This is the forearm's half of a quick-release wrist on a prosthetic arm. Depths are measured into the forearm from its end face.

- Sits in a ring of 45 mm bore, 16.5 deep, whose floor has four M2.5 threads at radius 10.5.
- Receives the hand's spigot: 31.95 mm diameter, 13.4 deep.
- Two opposite sprung latches, 6 mm wide, reach out to radius 17.3 between depths 3 and 5.5. Their teeth taper at 30° to the axis, down to radius 16.0 at depth 5.5. They must snap in at any angle, and no pull may free them.
- Four sprung 5 mm balls, 90° apart at depth 9, press outward with 18 N each. They must hold the hand against 1 N m, in steps of 30° or finer, without hindering its entry.
- A 10 mm connector with a 1.9 mm wide key, reaching to radius 6, stands on the axis and clamps a floor between depths 14 and 16.5.
- Load: 120 N pull, acting 65 mm off the axis.
- Sweat and grease; 200 a year.

Balls and latches rub on this part at every turn and every fitting, in sweat. It is therefore turned from 420 stainless, hardened through, and ground in the bore and on the flange.

Sixteen flutes give steps of 22.5°, and because 16 divides by four, all balls drop in together. Their flanks stand at 45°: 4 × 18 N × 14.3 mm = 1.0 N m before friction adds to it. The flutes run from the mouth to 11.4 mm deep, so the balls slide straight in.

The latch groove, 17.8 mm in radius, goes all the way round, and its outer flank at depth 3 is square. Each tooth bears on about 5 mm² between the flutes: 60 N / 5 = 12 MPa, or 24 if one tooth takes the whole pull. A cone at the mouth, 0.8 × 1.4 mm, pushes the latches back on entry.

A 44.95 mm flange centres the crown in the ring. The body behind it is 38 mm, which leaves 1.2 mm of wall behind the groove. Four countersunk screws hold the floor.

CAD program (build123d, mm):

```python
"""Coupling crown."""

import math
from build123d import *

RING_BORE = 45
RING_DEEP = 16.5
CROWN_D, CROWN_BORE, CROWN_DEEP, CROWN_FLANGE = 38, 32, 14, 2.5
CROWN_SCREW_R, CROWN_SCREW_HOLE, CROWN_SCREW_HEAD = 10.5, 2.9, 5.6
MOUTH_WIDE, MOUTH_DEEP = 0.8, 1.4
GROOVE_R, GROOVE_TOP, GROOVE_LOW, GROOVE_LEAD_IN = 17.8, -3, -5.8, (1, 1.8)  # the latches hook under its square upper flank
FLUTE_COUNT, FLUTE_ROOT, FLUTE_R, FLUTE_LOW = 16, 17, 2, -11.4  # the detents' flutes run along the bore, so the hand goes home at any angle; flanks at 45 degrees
FIT = 0.05  # play of the wrist's turned seats
COAX_D = 10
COAX_KEY_WIDE = 2
COAX_KEY_R = 6.2


def toward(origin, distance, angle):
    return origin[0] + distance * math.cos(math.radians(angle)), origin[1] + distance * math.sin(math.radians(angle))


CROWN_SCREWS = [toward((0, 0), CROWN_SCREW_R, 45 + 90 * k) for k in range(4)]
FLUTE_APEX = FLUTE_ROOT + FLUTE_R * (math.sqrt(2) - 1)
DOWN = (Align.CENTER, Align.CENTER, Align.MAX)


def turned(*outline):
    """Revolves an outline of (radius, z) about the z axis."""
    with BuildSketch(Plane.XZ) as section:
        Polygon(*outline, align=None)
    revolve(section.sketch, Axis.Z)


def sink(diameter, depth):
    """A hole from each of the current places, down its z axis."""
    Cylinder(diameter / 2, depth, align=DOWN, mode=Mode.SUBTRACT)


def countersink(diameter):
    Cone(0, diameter / 2, diameter / 2, align=DOWN, mode=Mode.SUBTRACT)


def keyed_hole(depth):
    """The connector's seat, with a slot for its key."""
    sink(COAX_D + FIT, depth)
    Box(COAX_KEY_R, COAX_KEY_WIDE, depth, align=(Align.MIN, Align.CENTER, Align.MAX), mode=Mode.SUBTRACT)


def belt(*wheels):
    """The face inside a belt that runs anticlockwise round wheels of (x, y, radius); a negative radius presses from outside."""
    runs = []
    for (x0, y0, r0), (x1, y1, r1) in zip(wheels, [*wheels[1:], wheels[0]]):
        out = math.degrees(math.atan2(y1 - y0, x1 - x0) - math.acos((r0 - r1) / math.hypot(x1 - x0, y1 - y0)))
        runs.append((Vector(toward((x0, y0), r0, out)), Vector(toward((x1, y1), r1, out))))
    edges = []
    for (start, end), (following, _) in zip(runs, [*runs[1:], runs[0]]):
        edges.append(Edge.make_line(start, end))
        if (following - end).length > 1e-6:
            edges.append(Edge.make_tangent_arc(end, end - start, following))
    return Face(Wire(edges))


def flutes():
    """The crown's detent flutes, seen along its axis."""
    with BuildSketch(mode=Mode.PRIVATE) as star:
        with PolarLocations(0, FLUTE_COUNT):
            add(belt((FLUTE_APEX - 3, -3, 0), (FLUTE_ROOT - FLUTE_R, 0, FLUTE_R), (FLUTE_APEX - 3, 3, 0), (FLUTE_ROOT - 3 * FLUTE_R, 0, 0)))
    return star.sketch


bore_d = CROWN_BORE
flange_d = RING_BORE - FIT

r, bore, flange = CROWN_D / 2, bore_d / 2, flange_d / 2
with BuildPart() as crown:
    turned((0, -RING_DEEP), (r - 0.5, -RING_DEEP), (r, 0.5 - RING_DEEP), (r, -CROWN_FLANGE), (flange - 0.4, -CROWN_FLANGE), (flange, 0.4 - CROWN_FLANGE),
           (flange, -0.3), (flange - 0.3, 0), (CROWN_BORE / 2 + MOUTH_WIDE, 0), (bore, -MOUTH_DEEP), (bore, GROOVE_TOP), (GROOVE_R, GROOVE_TOP), (GROOVE_R, GROOVE_LOW),
           (CROWN_BORE / 2 + GROOVE_LEAD_IN[0], GROOVE_LOW), (bore, GROOVE_LOW - GROOVE_LEAD_IN[1]), (bore, -CROWN_DEEP), (0, -CROWN_DEEP))
    extrude(flutes(), FLUTE_LOW, mode=Mode.SUBTRACT)
    with Locations((0, 0, -CROWN_DEEP)):
        keyed_hole(RING_DEEP - CROWN_DEEP)
        with Locations(*CROWN_SCREWS):
            sink(CROWN_SCREW_HOLE, RING_DEEP - CROWN_DEEP)
            countersink(CROWN_SCREW_HEAD)

result = crown.part
```
